This body joins the gas passages of a mass flow controller. Design pressure is 10 bar; toxic gas, vacuum purging. Datum: middle of the underside, flow toward +x.

- Ports below at x = ±46: counterbore 7.8 x 1, bead 5.8 across, 0.2 high. M4 x 30 bolts at y = ±10.9 pass a 0.3 strip and need 4.5 of thread.
- Test helium reaches each port's seal from above, through 2 mm at y = −5.4.
- Flow element, 10.05 across, from x = −9.5: 12 long with a 0.175 gap round it, a 4 long neck, then a 5 long press-fit foot.
- Sensor on top: such ports at x = −11.5 and 4.5; M4 screws there at y = ±7.9, 6 deep.
- Control valve on top at x = 27.5: M20 x 1, 18.8 washer 8 down, orifice foot 7.06 x 1.3 with its underside 11 down. Gas rises in the middle.
- Room: 111 x 34.
- 1,000 a year.

I mill it from 316L bar, 105 x 28.6 x 25, and electropolish it. The 25 height leaves the long bolts 4.7 mm of thread.

The flow element goes in from the inlet end, through a bore of 10.4 that gives the 0.175 gap. Flow through a gap grows with its cube, so the bore is reamed. It steps to 10 for the foot. A 12 mm recess takes the plug that is welded in behind.

This bore lies at y = 2. On the centre line it would cut into the helium hole at the inlet; offset, it leaves 1.2 of wall there and 1.45 to the bolt hole.

A 4.5 passage leads on to the valve's 4 mm riser. Gas returns by a 3 mm hole, 5.8 from the valve's axis, to a 4.5 gallery drilled from the outlet end and plugged. The orifice is staked into a 7 mm recess.

The model, in CadQuery:

```python
"""MFC body."""

from math import radians, tan
import cadquery as cq

UP = (0, 0, 1)
DOWN = (0, 0, -1)
LEFT = (-1, 0, 0)
RIGHT = (1, 0, 0)
PITCHES = {3: 0.5, 4: 0.7, 5: 0.8, 12: 1.75, 26: 0.75}  # every other thread has the fine pitch
FINE = 1
DRILL_ANGLE = 140
WIDTH = 28.6
BOLT_Y = 10.9
BOLT = 4
BOLT_HOLE = 4.5
SEAL_D, SEAL_DEPTH, PORT_D, PORT_DEPTH = 7.8, 1, 4.6, 2
BEAD_D, BEAD_W, BEAD_H, BEAD_FLANK = 5.8, 0.2, 0.2, 0.6  # the W-seal bead on each port's floor; its burnishing to 300 HV is left out
PASSAGE = 4
SIDE_PASSAGE = 3
LEAK_D, LEAK_Y = 2, -5.4
BOLT_DEPTH = 7.5
MFC_SPAN = 92
MFC_H = 25
GALLERY_D = 4.5
PLUG_D = 6
PLUG_L = 1.5
BOWL, BOWL_THREAD, LEDGE, CHAMBER_D, FLOOR, SIDE_X = 20, -6.3, -8, 17.2, -9.5, 5.8
SEAT_D = 7
SEAT_Z = -11
STAKE = 0.2
MFC_L = 105
SENSOR_X = -3.5
CONTROL_X = 27.5
BYPASS_Y, BYPASS_Z, BYPASS_D, BYPASS_PLUG, OUTFLOW_D, TAP_X, TAP_D = 2, 9, 10.4, 12, 8.5, 8, 2  # off centre, clear of the leak-test hole
LAMINAR_D = 10
LAMINAR_L = 12
LAMINAR_NECK_L = 4
LAMINAR_FOOT = 5
LAMINAR_END = LAMINAR_L + LAMINAR_NECK_L + LAMINAR_FOOT
SENSOR_SCREW_Y = 7.9


def Bore(at, way, d, depth, kind="drill"):
    return at, way, d, depth, kind


def pitch(d):
    return PITCHES.get(d, FINE)


def point(d):
    """Height of a drill's point."""
    return d / 2 / tan(radians(DRILL_ANGLE / 2))


def port(x, z=0, way=UP, depth=PORT_DEPTH):
    """A W-seal port: counterbore with its bead, and bore."""
    return [Bore((x, 0, z), way, SEAL_D, SEAL_DEPTH, "seal"), Bore((x, 0, z), way, PORT_D, depth)]


def pair(x, z, way, d, depth):
    return [Bore((x, s * BOLT_Y, z), way, d, depth) for s in (-1, 1)]


def bowl(x, z):
    """The threaded bowl of a valve, with the ledge for the washer and the recess for the orifice."""
    steps = (BOWL - FINE, LEDGE), (CHAMBER_D, FLOOR), (SEAT_D, SEAT_Z)
    return [Bore((x, 0, z), DOWN, d, -to, "mill") for d, to in steps] + [Bore((x, 0, z), DOWN, BOWL, -BOWL_THREAD, "thread")]


def gallery(x, z, to_x):
    """A passage drilled in from the outlet end, with the recess for its welded plug."""
    return [Bore((x, 0, z), LEFT, PLUG_D, PLUG_L, "flat"), Bore((x, 0, z), LEFT, GALLERY_D, x - to_x + 1)]


SENSOR_SCREWS = [(sx * TAP_X, sy * SENSOR_SCREW_Y) for sx in (-1, 1) for sy in (-1, 1)]
LAMINAR_X, INLET_END = SENSOR_X - LAMINAR_L / 2, (-MFC_L / 2, BYPASS_Y, BYPASS_Z)
SHOULDER_X = LAMINAR_X + LAMINAR_END
OUTFLOW_X = SHOULDER_X + 2
MFC_HOLES = [*[h for x in (-MFC_SPAN / 2, MFC_SPAN / 2) for h in port(x, depth=BYPASS_Z + 1) + pair(x, 0, UP, BOLT_HOLE, MFC_H + 0.3)],
             *[Bore(INLET_END, RIGHT, d, MFC_L / 2 + x, kind) for d, x, kind in (
                 (BYPASS_D, SHOULDER_X - LAMINAR_FOOT, "ream"), (LAMINAR_D, SHOULDER_X, "ream"), (OUTFLOW_D, OUTFLOW_X, "drill"))],
             Bore(INLET_END, RIGHT, BYPASS_PLUG, PLUG_L, "flat"),
             *[h for x in (SENSOR_X - TAP_X, SENSOR_X + TAP_X) for h in port(x, MFC_H, DOWN) + [Bore((x, 0, MFC_H), DOWN, TAP_D, MFC_H - BYPASS_Z - 3)]],
             *[Bore((SENSOR_X + x, y, MFC_H), DOWN, BOLT, BOLT_DEPTH, "tap") for x, y in SENSOR_SCREWS],
             *bowl(CONTROL_X, MFC_H), Bore((CONTROL_X, 0, MFC_H), DOWN, PASSAGE, MFC_H - BYPASS_Z + 1),
             Bore((CONTROL_X + SIDE_X, 0, MFC_H), DOWN, SIDE_PASSAGE, MFC_H - BYPASS_Z + 1), *gallery(MFC_L / 2, BYPASS_Z, CONTROL_X + SIDE_X + 1)]
MFC_DEEP = [Bore((OUTFLOW_X, BYPASS_Y, BYPASS_Z), RIGHT, GALLERY_D, CONTROL_X - OUTFLOW_X),
            *[Bore((x, LEAK_Y, MFC_H), DOWN, LEAK_D, MFC_H + 0.3) for x in (-MFC_SPAN / 2, MFC_SPAN / 2)]]


def bead(top):
    """The section of a port's bead, from its outer edge down its flank into the bore."""
    r = BEAD_D / 2
    return [(r, top), (r - BEAD_W, top), (r - BEAD_W - BEAD_FLANK, top + BEAD_FLANK)]


def ring(points, x=0):
    """A section in XZ, revolved about the vertical axis at x."""
    return cq.Workplane("XZ", origin=(x, 0, 0)).polyline(points).close().revolve(360, (0, 0, 0), (0, 1, 0))


def holes(body, bores):
    """Cuts holes into the body."""
    for at, way, d, depth, kind in bores:
        floors = [[(d / 2, depth), (0, depth + (kind == "drill") * point(d))]]
        if kind == "tap":
            small, deep = d - pitch(d), depth + 2 * pitch(d)
            floors.append([(small / 2, deep), (0, deep + point(small))])
        if kind == "seal":
            floors = [[(d / 2, depth), (BEAD_D / 2, depth), *bead(depth - BEAD_H), (0, depth - BEAD_H + BEAD_FLANK)]]
        place = cq.Plane(cq.Vector(*at), cq.Vector(0, 1, 0), cq.Vector(*way)).location
        for floor in floors:
            tool = ring([(0, 0), (floor[0][0], 0), *floor]).rotate((0, 0, 0), (0, 0, 1), 50)
            body = body.cut(cq.Workplane(obj=tool.val().moved(place)))
    return body


def stake(body, x, floor):
    """A ring punch has driven the edge of the orifice's recess in over the orifice's foot."""
    r = SEAT_D / 2
    lip = ring([(r - STAKE, floor - STAKE), (r + STAKE, floor - STAKE), (r + STAKE, floor), (r - STAKE, floor)], x)
    dent = ring([(r + STAKE / 2, floor), (r + 1.5 * STAKE, floor - STAKE), (r + 2.5 * STAKE, floor)], x)
    return body.union(lip).cut(dent)


body = cq.Workplane("XY").box(MFC_L, WIDTH, MFC_H, centered=(True, True, False))
body = holes(body, MFC_HOLES + MFC_DEEP)
result = stake(body, CONTROL_X, MFC_H + FLOOR)
```
